When a circuit breaker is closed, its toggle is anchored by a pair of trip hooks, and this shaft carries them between two frame plates, each 4 mm thick with its inner face 41 mm from the middle plane and a reamed 10 mm hole. The hooks, 4 mm thick, sit from 4.3 to 8.3 mm either side of the middle and swing 42° as one with the shaft; a separate interlock lever, from 14.1 to 18.1 mm on the right, must turn freely on it, and all their bores follow the shaft's size. Together the hooks load it with 1.6 kN in service and an estimated 6.3 kN at the first peak of an 80 kA fault, over a life of 8,000 operations without regreasing; yearly need is 20,000.

The fault peak decides the diameter. Each plate carries 3.15 kN, 36.7 mm from the nearer hook's middle, which makes 116 N m. On the 14.03 mm diameter there, that is about 430 MPa; 12 mm would give 680 MPa.

For the same reason there are no clip grooves. One cut to 12 mm beside the interlock lever would see about 540 MPa even before its notch effect. Loose tubes slipped over the plain shaft can keep that lever in place.

A 17 mm collar, 8.6 mm long, sets the hooks apart. Beside it the shaft is 14.03 mm for 4 mm, so each hook slides on easily and is pressed only over its own thickness. The journals are 9.94 mm and bear on the plates with 79 MPa; their shoulders leave 0.25 mm to each plate, so the shaft cannot bind.

It is headed from 14.3 mm wire of 42CrMo4, the collar upset and the journals extruded, then hardened and ground; the wire leaves 0.27 mm on the diameter to grind off where the hooks sit.

CAD program (CadQuery, mm):

```python
"""Hook shaft. It anchors the toggle with 1.6 kN, and 6.3 kN (430 MPa) at 80 kA, so it has no grooves: two tubes keep the interlock lever in place."""

import cadquery as cq

PLAY = 0.06  # running fits, off the shaft
HARD_TIGHT = 0.03
END_PLAY = 0.2
FORK = 4.3
PLATE_X, PLATE_T = 41, 4
PLATE_OUT = PLATE_X + PLATE_T
SHOULDER_X = PLATE_X - 0.25  # of the headed shafts between the plates
UPPER_LINK_T = 4
HOOK_HALF = FORK + UPPER_LINK_T
HOOK_SHAFT_D = 14
HOOK_COLLAR = 17
JOURNAL_D = 10


def make_cross_shaft(journal, seat, collar, collar_half):
    """A shaft between the plates: a journal in each, a seat on each side of a collar."""
    return (
        cq.Workplane("XY")
        .circle((journal - PLAY) / 2)
        .extrude(PLATE_OUT + END_PLAY, both=True)
        .faces("<Z or >Z")
        .edges()
        .chamfer(0.5)
        .union(cq.Workplane("XY").circle(seat / 2).extrude(SHOULDER_X, both=True))
        .union(cq.Workplane("XY").circle(collar / 2).extrude(collar_half, both=True))
    )


shaft = make_cross_shaft(JOURNAL_D, HOOK_SHAFT_D - PLAY, HOOK_COLLAR, FORK).union(
    cq.Workplane("XY").circle((HOOK_SHAFT_D + HARD_TIGHT) / 2).extrude(HOOK_HALF, both=True)
)

result = shaft
```
